The main brush of a robot vacuum cleaner is built up on this core, which turns at 1,250 rpm and passes up to 0.15 N·m from one end. Two strips of 1 mm rubber, 142 mm long, stand on opposite sides and reach from 9 to 18.7 mm from the axis. Between them two bristle strips, with feet curved to a radius of 9 mm, are glued on in a shallow V that swings 25 degrees to each side. An ABS end cap closes each end with a round spigot 14.5 mm across and 5 mm long, and is welded to the core, since a round spigot alone would not turn it; the caps' flanges stand 144 mm apart. Grit, hair and damp dust reach it. Make 60,000 a year.

A solid bar 18 mm thick would sink and warp in the mould, so the core is a tube in ABS, 144 mm long. Its bore is 14.6 mm at each end to take the spigots, which leaves a wall of 1.7 mm. One core pin right through would be long and slender. Instead two pins meet at a 2 mm web in the middle, each only 71 mm long, and the bore narrows toward the web so that they draw.

At 0.15 N·m the shear stress in the tube is 150 × 9/5,845 = 0.2 MPa, so strength decides nothing here.

Each rubber strip is glued into a groove 1 mm wide and 2.4 mm deep between two raised lips of 1.2 mm, which back it as it bends on the floor. The rest of the outside stays round for the bristle strips.

The part in CadQuery (millimetres):

```python
"""Roller core. A tube along z with two grooves for the rubber blades."""

import cadquery as cq

SIDES = (-1, 1)
DRAFT = 0.6                     # degrees, on the two bores
CORNER = 1
ROLLER_X = 74
ROLLER_CORE = 18

CORE_END, CORE_BORE, BLADE_T = ROLLER_X - 2, 14.6, 1

r = ROLLER_CORE / 2

core = cq.Workplane("XY").circle(r).extrude(CORE_END, both=True)
ribs = (
    cq.Workplane("XY")
    .pushPoints([(0, way * (r + 0.9)) for way in SIDES])
    .rect(BLADE_T + 2.4, 3)
    .extrude(CORE_END, both=True)
)
grooves = (
    cq.Workplane("XY")
    .pushPoints([(0, way * (r + 2)) for way in SIDES])
    .rect(BLADE_T, 4)
    .extrude(CORE_END, both=True)
)

# Drafted bore with a radius round its bottom
bore = (
    cq.Workplane("XY", origin=(0, 0, -CORE_END))
    .circle(CORE_BORE / 2)
    .extrude(CORE_END - 1, taper=DRAFT)
    .faces(">Z")
    .edges()
    .fillet(CORNER)
)

result = core.union(ribs).cut(grooves).cut(bore).cut(bore.mirror("XY"))
```
